Design the hollow shaft that turns a tool flange through 180°. Heights are measured down from the flange's underside. The shaft's top enters the flange by 1 mm in a 25 mm recess. It takes two M4 screws and two 4 mm dowels on a 19 mm circle, and passes on four air lines at the corners of a 9.8 mm square. A 6805 bearing sits at 19 to 26 mm, and a 6904 at 55 to 64 mm with a 1 mm shim above it and a retaining ring below. Above the 6805 a ring is pressed on, from 19 up to 11.5 mm, and two cam rings of 25 mm bore slide on above that. Two racks of module 1 and 20° pass 12 mm from the axis at 41 mm. Air arrives from ring grooves at 70.5, 75.5, 80.5 and 85.5 mm, with seals for a 20 mm shaft between them and one more beyond each end, at 68 and 88 mm. Wires with 5.5 x 3.7 mm connectors go up the middle in an 8 mm sleeve, and a soft 8 mm grip squeezed into the top 6 mm holds them. It carries 800 N of thrust, 10 N m of tilt and 380 N at the teeth at 6 bar, or 500 N at the highest air pressure of 8 bar. 1,200 a year.

Everything has to fit inside a 20 mm spindle. The wire bore is 8.1 mm, and four 3.3 mm passages surround it with 1.2 mm of wall inside and 1.4 mm outside, cut to 0.9 mm at the plugs' threads and the retaining ring's groove. Where the lower end is chamfered, the mouths of those threads keep only 0.55 mm outside. They are drilled from both ends, plugged at the bottom with M4 screws, and each is opened by a 2.4 mm side hole at its own groove. The side holes' outer edges are rounded by 0.2 mm, since sharp ones would cut the seals as these slide over them at assembly.

A pitch radius of 12 mm with module 1 gives 24 teeth, whose roots at 10.75 mm stay clear of the passages. They are 12 mm wide, with their lower ends chamfered so they find the racks as the shaft is lowered in.

Thrust rests on a shoulder 0.7 mm high above the 6904. At 800 N that is 19 MPa, and the shim spreads it over the bearing ring. A 27 mm collar supports the upper bearing.

Teeth and seal tracks both need a hard surface, so it is 16MnCr5, turned, toothed, case-hardened and ground on the journals. A small dimple on top marks the timing.

The part in CadQuery (millimetres):

```python
"""Pinion. z runs up from its lower end, so the flange's underside is at z = 91.

Heights whose names start with Z_ count up from the module's mounting face, 109 below the flange's underside.
"""

import math
import cadquery as cq

CHAMBER_H = 25.5
DIST_H = 16.5
HOUSING_H = 52
NECK_H = 15
Z_HOUSING = CHAMBER_H + DIST_H
Z_AXIS = Z_HOUSING + HOUSING_H / 2  # the racks' level
Z_DECK = Z_HOUSING + HOUSING_H
Z_FLANGE = Z_DECK + NECK_H
MODULE, TEETH, FACE_W, PRESSURE_ANGLE, BACKLASH, TOOTH_LEAD = 1, 24, 12, 20, 0.06, 1
PITCH_R = MODULE * TEETH / 2
LEAD = 0.3
SLIP = 0.04
UPPER_BEARING = (25, 28.8, 29.3, 37)
LOWER_BEARING = (20, 25.5, 31.5, 37)
LOWER_W = 9
Z_UPPER, Z_LOWER = 83, 45  # their undersides
SUPPORT_T = 1
Z_PINION, PILOT = 18, 1  # its lower end, and how far it enters the flange
PINION_L = Z_FLANGE + PILOT - Z_PINION
WAIST_D, ABUTMENT_D, ABUTMENT_L, PASSAGE_XY, PASSAGE_D, PASSAGE_PORT = 21.4, 27, 1, 4.9, 3.3, 2.4
PORT_ROUND = 0.2  # on the side holes' outer edges, over which the seals slide at assembly
SPINDLE_D, HEAD_D = LOWER_BEARING[0] - SLIP, UPPER_BEARING[0] - SLIP  # each bearing slides freely up to its seat
SEAT_OVER = 0.01  # ground to h5 from here, the seats are the bearing makers' k5
LOWER_SEAT_D, UPPER_SEAT_D = LOWER_BEARING[0] + SEAT_OVER, UPPER_BEARING[0] + SEAT_OVER
CABLE_BORE = 8.1
GRIP_HOLE = 7.7
GRIP_IN = 6
MARK_D, MARK_DEEP, MARK_R, MARK_ANGLE = 2, 0.6, 10.5, 245  # the timing mark on the pinion's top
CLIP_T, CLIP_GROOVE, CLIP_SLOT = 1.2, 19, 1.3  # DIN 471
BOLT_R = 9.5
DOWEL_D = 4
DOWEL_IN = 6.5
Z_CAM = Z_DECK + 3.5
ROTARY_Z = -4.5
ROTARY_PITCH = 5
PZ = (0, 0, 1)
NZ = (0, 0, -1)
SIDES, CORNERS = (-1, 1), ((-1, -1), (1, -1), (1, 1), (-1, 1))
COARSE = {2.5: 0.45, 3: 0.5, 4: 0.7, 5: 0.8}
POINT = math.tan(math.radians(20)) / 2  # length of a 140 degree drill point, in diameters


def tapped(at, way, size, length, depth=None):
    pitch = COARSE[size]
    return drilling(at, way, round(size - pitch, 2), depth or round(length + 2 * pitch, 1), size, length)


def polar(r, angle):
    return r * math.cos(math.radians(angle)), r * math.sin(math.radians(angle))


def turned(points):
    """The turned shape with these (diameter, z) corners."""
    return cq.Workplane("XZ").polyline([(d / 2, z) for d, z in points]).close().revolve(360, (0, 0, 0), (0, 1, 0))


def drilling(at, way, d, depth, thread=0, thread_l=0, lead=0):
    """The room that this hole takes."""
    plain = [(d + 2 * lead, 0), (d, lead)] if lead else [(d, 0)]
    mouth = [(thread, 0), (thread, thread_l), (d, thread_l)] if thread else plain
    bottom = [(d, depth), (0, depth + POINT * d)]
    return turned([(0, 0), *mouth, *bottom]).val().moved(cq.Location(cq.Plane(origin=at, normal=way)))


def gear_outline(z):
    base, tip, root = PITCH_R * math.cos(math.radians(PRESSURE_ANGLE)), PITCH_R + MODULE, PITCH_R - 1.25 * MODULE

    def roll(r):
        angle = math.acos(base / r)
        return math.degrees(math.tan(angle) - angle)

    radii = [base + (tip - base) * (k / 5) ** 1.5 for k in range(6)]
    halves = [math.degrees((math.pi * MODULE / 2 - BACKLASH) / (2 * PITCH_R)) + roll(PITCH_R) - roll(r) for r in radii]
    gear = cq.Workplane("XY", origin=(0, 0, z)).moveTo(*polar(root, -halves[0]))
    for middle in (k * 360 / TEETH for k in range(TEETH)):
        rising, falling = [[polar(r, middle + side * a) for r, a in zip(radii, halves)] for side in SIDES]
        falling.reverse()
        gear = (
            gear.lineTo(*rising[0])
            .spline(rising[1:], includeCurrent=True)
            .threePointArc(polar(tip, middle), falling[0])
            .spline(falling[1:], includeCurrent=True)
            .lineTo(*polar(root, middle + halves[0]))
            .threePointArc(polar(root, middle + 180 / TEETH), polar(root, middle + 360 / TEETH - halves[0]))
        )
    return gear.close()


ROTARY_SEALS = [ROTARY_Z + k * ROTARY_PITCH for k in range(5)]  # heights above CHAMBER_H
AIR_LEVELS = [z + ROTARY_PITCH / 2 for z in ROTARY_SEALS[:4]]
TEETH_FROM, CLIP_Z = Z_AXIS - FACE_W / 2 - Z_PINION, Z_LOWER - CLIP_T + CLIP_SLOT / 2 - Z_PINION
SHOULDER_Z, JOURNAL_Z, NECK_SEAT_Z = Z_LOWER + LOWER_W + SUPPORT_T - Z_PINION, Z_UPPER - Z_PINION, Z_CAM - Z_PINION
TIP_D = 2 * (PITCH_R + MODULE)
PASSAGE_PLUGS = [tapped((x * PASSAGE_XY, y * PASSAGE_XY, 0), PZ, 4, 4, PINION_L / 2 + 0.1) for x, y in CORNERS]
PINION_HOLES = [*PASSAGE_PLUGS, *[drilling((x * PASSAGE_XY, y * PASSAGE_XY, PINION_L), NZ, PASSAGE_D, PINION_L / 2 + 0.1) for x, y in CORNERS],
                *[drilling((*polar(LOWER_BEARING[0] / 2, math.degrees(math.atan2(y, x))), CHAMBER_H + z - Z_PINION), (-x, -y, 0), PASSAGE_PORT, 3) for (x, y), z in zip(CORNERS, AIR_LEVELS)],
                *[tapped((0, s * BOLT_R, PINION_L), NZ, 4, 7) for s in SIDES],
                *[drilling((s * BOLT_R, 0, PINION_L), NZ, DOWEL_D, DOWEL_IN + 0.6, lead=LEAD) for s in SIDES],
                drilling((*polar(MARK_R, MARK_ANGLE), PINION_L), NZ, MARK_D, MARK_DEEP)]
PINION_FOOT = [(SPINDLE_D - 1, 0), (SPINDLE_D, 1.2), (SPINDLE_D, CLIP_Z - CLIP_SLOT / 2)]
PINION_SEAT = [(LOWER_SEAT_D, CLIP_Z + CLIP_SLOT / 2), (LOWER_SEAT_D, SHOULDER_Z)]
PINION_WAIST = [(WAIST_D, SHOULDER_Z), (WAIST_D, JOURNAL_Z - ABUTMENT_L), (ABUTMENT_D, JOURNAL_Z - ABUTMENT_L), (ABUTMENT_D, JOURNAL_Z)]
PINION_HEAD = [(UPPER_SEAT_D, JOURNAL_Z), (UPPER_SEAT_D, NECK_SEAT_Z - 0.5), (HEAD_D, NECK_SEAT_Z), (HEAD_D, PINION_L - 0.4), (HEAD_D - 0.6, PINION_L)]
CABLE_WAY = [drilling((0, 0, 0), PZ, CABLE_BORE, PINION_L - GRIP_IN - 0.5), drilling((0, 0, PINION_L), NZ, GRIP_HOLE, GRIP_IN + 1, lead=LEAD)]

clip_groove = [(CLIP_GROOVE, CLIP_Z + s * CLIP_SLOT / 2) for s in SIDES]
pinion = turned([(0, 0), *PINION_FOOT, *clip_groove, *PINION_SEAT, *PINION_WAIST, *PINION_HEAD, (0, PINION_L)])
pinion = pinion.union(gear_outline(TEETH_FROM).extrude(FACE_W))
# the teeth's lower ends lead into the racks
pinion = pinion.cut(turned([(TIP_D - 2 * TOOTH_LEAD, TEETH_FROM), (TIP_D + 2 * TOOTH_LEAD, TEETH_FROM), (TIP_D + 2 * TOOTH_LEAD, TEETH_FROM + 2 * TOOTH_LEAD)]))
pinion = pinion.cut(cq.Workplane().newObject(CABLE_WAY + PINION_HOLES))


def is_port_mouth(edge):
    # the only curved edges in the spindle's surface that aren't circles are the side holes' mouths
    p = edge.positionAt(0.5)
    return edge.geomType() == "BSPLINE" and abs(math.hypot(p.x, p.y) - SPINDLE_D / 2) < 0.01


result = pinion.edges().filter(is_port_mouth).fillet(PORT_ROUND)
```
